- Lower half of a walking toy's leg. Two of these parts clamp a 7.8 mm thick leg beam and the foot pieces between them.
- Datum: the beam's last hole but one. x runs down the leg, y toward the body.
- At (0, 0) a cross axle passes through the beam's round hole and must be keyed here.
- 4.8 mm snap pins at (8, 0), (56, 8), (64, 16) and (64, 24) hold the beam, two ankle pieces and a claw.
- A second cross axle at (64, 32) carries the foot and must not turn. The foot's ball is at (80, 32).
- Cross axles measure 4.8 mm over the tips, with 1.8 mm arms.
- Load: up to 10 N on the ball from any side when the drive stalls, shared by the two parts.
- Each part has one 8 mm layer.
- 480,000 a year.

Six hole positions are given, and a beam has to link them without leaving its 8 mm layer. I run it straight for 48 mm, then at 45 degrees through (56, 8) to (64, 16), then square to the start as far as (64, 32). The two end holes are crosses that grip the axles; the other nine are round, and those on the straight run continue the 8 mm grid.

The beam is 7.6 mm wide and 7.8 thick. The weakest section is the pin hole at x = 8, the last that ties it to the leg beam. There 10 N, halved between two parts, has a lever of up to 79 mm in the beam's plane and 72 mm across it. That gives 395 and 360 N mm, or about 8 and 18 MPa, which ABS carries.

At this volume it is injection moulded in a plain two-plate mould, parted at half the thickness. Pockets 2.8 mm deep from both faces leave a 2.2 mm web between holes, so thick spots don't sink.

The model, in CadQuery:

```python
"""Shin."""

import math
import cadquery as cq

PITCH = 8
THICK = 7.8  # along a hole
WIDE = 7.6  # across a beam; 7.4 would leave too thin a rim
DRAFT, EDGE = 0.6, 0.25  # EDGE: the radius round a face
HOLE = 4.9
RECESS, RECESS_DEEP, RECESS_LEAD, SHOULDER = 6.2, 0.9, 20, 0.2  # takes a pin's collar or lip; its wall and its chamfered shoulder lead the pin in
POCKET_WIDE, POCKET_DEEP = 5.2, 2.8  # coring between two holes
CROSS, CROSS_ARM = 4.74, 1.9  # a cross hole grips the axle's tips
HALF, RADIUS = THICK / 2, WIDE / 2
SEAT = HALF - RECESS_DEEP  # from the middle of a hole to the shoulder that a lip catches
SHIN_BEND, SHIN_STEP, SHIN_END = 6, 2, 4


def drafted(depth):
    return depth * math.tan(math.radians(DRAFT))


def heading(a, b):
    return math.degrees(math.atan2(b.y - a.y, b.x - a.x))


def pin_hole():
    """Round hole along z, with two recesses and two core pins."""
    mouth = RECESS / 2 - (RECESS_DEEP - SHOULDER) * math.tan(math.radians(RECESS_LEAD))
    upper = [(HOLE / 2 + drafted(SEAT), SEAT), (mouth, SEAT + SHOULDER), (RECESS / 2, HALF), (RECESS / 2, HALF + 0.1), (0, HALF + 0.1)]
    lower = [*[(r, -z) for r, z in reversed(upper)], (HOLE / 2, 0)]
    return cq.Workplane("XZ").polyline(lower + upper).close().revolve(360, (0, 0), (0, 1))


def cross_hole(half=HALF + 0.1):
    """Cross hole along z, narrowest in the middle."""
    tips = cq.Workplane("XY").circle(CROSS / 2).extrude(half, taper=-DRAFT)
    arm = cq.Workplane("XY").rect(2 * CROSS, CROSS_ARM).extrude(half, taper=-DRAFT)
    return (
        arm.union(arm.rotate((0, 0, 0), (0, 0, 1), 90))
        .intersect(tips)
        .mirror("XY", union=True)
    )


def pockets(span):
    """The waisted pockets in both faces between two holes, span apart along x."""
    section = (
        cq.Sketch()
        .rect(span, POCKET_WIDE)
        .push([(-span / 2, 0), (span / 2, 0)])
        .circle(RADIUS, mode="s")
        .reset()
    )
    return (
        cq.Workplane("XY")
        .placeSketch(section)
        .extrude(POCKET_DEEP, taper=DRAFT)
        .translate((0, 0, -HALF))
        .mirror("XY", union=True)
    )


def row(count):
    return [(k, 0) for k in range(count)]


SHIN = row(SHIN_BEND + 1) + [(SHIN_BEND + k, k) for k in range(1, SHIN_STEP + 1)] + [(SHIN_BEND + SHIN_STEP, k) for k in range(SHIN_STEP + 1, SHIN_END + 1)]
crosses = [0, len(SHIN) - 1]

holes = [cq.Vector(x * PITCH, y * PITCH, 0) for x, y in SHIN]
bends = [b for a, b, c in zip(holes, holes[1:], holes[2:]) if (b - a).cross(c - b).Length > 0]
corners = [holes[0], *bends, holes[-1]]

outline = cq.Sketch()
for a, b in zip(corners, corners[1:]):
    outline = outline.push([(a + b) * 0.5]).slot((b - a).Length, WIDE, heading(a, b)).reset()
outline = outline.clean()

beam = (
    cq.Workplane("XY")
    .placeSketch(outline)
    .extrude(HALF, taper=DRAFT)
    .mirror("XY", union=True)
    .faces("|Z")
    .edges()
    .fillet(EDGE)
)

round_core, cross_core = pin_hole(), cross_hole()
for k, at in enumerate(holes):
    beam = beam.cut((cross_core if k in crosses else round_core).translate(at))

for a, b in zip(holes, holes[1:]):
    core = pockets(round((b - a).Length, 2))
    beam = beam.cut(core.rotate((0, 0, 0), (0, 0, 1), heading(a, b)).translate((a + b) * 0.5))

result = beam
```
